- Carries 1000 A from a clamped bus joint to a cable lug that stands to one side and at another level.
- Datum: the joint bolt's axis is x = y = 0; the face touching the bus bar is z = 0, with the strap above it.
- Joint: a 101.6 mm wide bar, clamped under 84 mm hubs with 50 kN. An insulating collar 29.4 mm across passes through.
- Lug pad: NEMA four-hole, 14.3 mm holes at 44.45 mm both ways, first row at y = 94.5, centred on x = 168. The face under the pad is at z = -31.75.
- A second position in each panel needs the same run upside down: up from the lowest bar, to the other side.
- The next phase's strap lies below, its top edge at x = 50.8, z = -25.4. An earthed upright sheet starts at x = 234.5, y = -67.4 and runs outward.
- In the second position, with the axes turned over with the strap, such a sheet starts at x = 206.5, and the next phase's bus bar has its edge at x = 50.8, z = -19.05. An insulating fin, 136 mm square about the joint, lies between that bar and the strap, from z = -11.2 to -14.2.
- Keep 25.4 mm of air from all of these, measured round the fin where it is in the way.
- 4,000 a year, indoors.

At 1000 A I want about 1.6 A/mm², so the strap is 101.6 × 6.35 mm copper, 645 mm². The run turns a corner in plan, which sawn bar can't do in one piece. It is laser-cut as an L from plate, given two brake bends and tinned for the joints.

The bends make a 45° ramp that drops 31.75 mm. It is symmetrical enough to work turned over, so one part serves both positions. The ramp starts at x = 72, which leaves 33 mm to the next phase's strap and, in the second position, 31 round the fin to its bus bar; starting 12 mm nearer would leave 24.5 and 22, too little. The flat end lies only 19 mm from that bar, but the way round the fin is 28.

The outside corner is cut off at 40 mm. Left square, it would stand 16.6 mm from the earthed sheet in the second position; mitred, it keeps 31. The joint hole is 30 mm, just over the collar, to leave as much contact under the hubs as possible.

The part in CadQuery (millimetres):

```python
"""Outer strap. Steps down from the top bar to the level of the lugs; turned over, it steps up from the bottom bar.
Its mitred corner keeps an inch from the earthed sheet."""

import math

import cadquery as cq

IN = 25.4
BAR_W = 101.6
BAR_T = 6.35
AIR_GAP = 25.4
BAR_PITCH = BAR_T + AIR_GAP
JOINT_Y = 245.5
JOINT_HOLE = 30
PHASE_PITCH, RAMP_X, STRAP_RADIUS, STRAP_CORNER, STRAP_MITRE = 168, 72, 8, 4, 40
PAD_Y = 340
PAD_END = 402
NEMA_PITCH, NEMA_HOLE = 1.75 * IN, 9 / 16 * IN  # NEMA four-hole pad


def nema_holes(x, y):
    """One row of a NEMA pad, across the run of a strap."""
    return [(x - NEMA_PITCH / 2, y), (x + NEMA_PITCH / 2, y)]


def nema_pad(x, y):
    """NEMA four-hole pad. The main lug takes the first row; two-hole compression lugs lie along the run."""
    return nema_holes(x, y) + nema_holes(x, y + NEMA_PITCH)


half, end = BAR_W / 2, PAD_END - JOINT_Y
inner, outer = PHASE_PITCH - half, PHASE_PITCH + half

# Sheet with two 45 degree bends: the lower face, then the upper face back
ramp_end = RAMP_X + BAR_PITCH
shift = BAR_T * math.tan(math.radians(22.5))
face = [(-half, 0), (RAMP_X, 0), (ramp_end, -BAR_PITCH), (outer, -BAR_PITCH)]
back = [(outer, -AIR_GAP), (ramp_end + shift, -AIR_GAP), (RAMP_X + shift, BAR_T), (-half, BAR_T)]
strap = cq.Workplane("XZ", origin=(0, end, 0)).polyline(face + back).close().extrude(half + end)

bends = [
    (face[1], STRAP_RADIUS),
    (back[2], STRAP_RADIUS + BAR_T),
    (face[2], STRAP_RADIUS + BAR_T),
    (back[1], STRAP_RADIUS),
]
for (x, z), radius in bends:
    strap = strap.edges(cq.selectors.NearestToPointSelector((x, (end - half) / 2, z))).fillet(radius)

corners = [(-half, -half), (outer - STRAP_MITRE, -half), (outer, STRAP_MITRE - half), (outer, end), (inner, end), (inner, half), (-half, half)]
outline = (
    cq.Workplane("XY", origin=(0, 0, -BAR_PITCH))
    .polyline(corners)
    .close()
    .extrude(BAR_PITCH + BAR_T)
    .edges("|Z")
    .fillet(STRAP_CORNER)
)
joint_hole = cq.Workplane("XY").circle(JOINT_HOLE / 2).extrude(BAR_T)
pad_holes = (
    cq.Workplane("XY", origin=(0, 0, -BAR_PITCH))
    .pushPoints(nema_pad(PHASE_PITCH, PAD_Y - JOINT_Y))
    .circle(NEMA_HOLE / 2)
    .extrude(BAR_T)
)

result = strap.intersect(outline).cut(joint_hole).cut(pad_holes)
```
